Trays slide into a robot's cargo bay from the door side, and we need something for them to slide on. The bay is 403 mm deep, measured from the back wall, with a 1.5 mm stainless floor. Two beams under the floor have M5 threads 37 and 333 mm from the back wall. Four of your pieces go side by side, at 100 and 270 mm to each side of the middle.

In the middle of the floor is a hatch, 85 mm to each side, whose screw heads stand 4.5 mm up; trays have to pass over them. Trays are 300 mm wide and 400 deep and come in at floor level. The four pieces share 1,000 N, spread along them. The bay is wiped with disinfectant. That makes 800 pieces a year.

It is a plain bar, so I saw it from 16 x 6 mm flat stock in 6063-T6, drill it in a jig and anodise it for wear and wiping.

The height of 6 mm lifts the trays 1.5 mm over the hatch's screw heads. Between the two beams, 296 mm apart, 250 N spread along the bar gives at most 250 × 296 / 8 = 9,250 N mm, or 96 MPa, without counting the floor's help. The screws sit over the beams, so the middle keeps its full section.

Both M5 screws are countersunk and don't catch a tray. Their 11.2 mm sinks leave 2.4 mm on each side of the 16 mm width. The end at the door is cut to a 30 degree ramp, so a tray that comes in at floor level rides up. At 380 mm long, the bar stops 5 mm short of the back wall and 18 mm short of the front, and at 16 mm wide it stays 7 mm clear of the hatch.

CAD program (CadQuery, mm):

```python
"""Floor runner. Trays slide on four of these, over the hatch and its screws; the floor's screws are sunk in them.

x = 0 lies midway between the two beams, 185 mm from the back wall, toward which x points; z = 0 is the top of the floor.
"""

import math
import cadquery as cq

SIDES = (-1, 1)  # the beam at the door and the one at the back wall
POST_X = 148
RUNNER, RUNNER_X, RUNNER_RAMP = (16, 6), (-200, 180), 30
CLEAR = {3: 3.4, 4: 4.5, 5: 5.5, 6: 6.6, 8: 9}
WIDE_SINK_D = 11.2

(wide, high), (near, far) = RUNNER, RUNNER_X
runner = (
    cq.Workplane("XZ")
    .polyline([(near, 0), (far, 0), (far, high), (near + high / math.tan(math.radians(RUNNER_RAMP)), high)])
    .close()
    .extrude(wide / 2, both=True)
    # Countersunk holes for ISO 10642 M5
    .faces(">Z")
    .workplane(origin=(0, 0, high))
    .pushPoints([(s * POST_X, 0) for s in SIDES])
    .cskHole(CLEAR[5], WIDE_SINK_D, 90)
)

result = runner
```
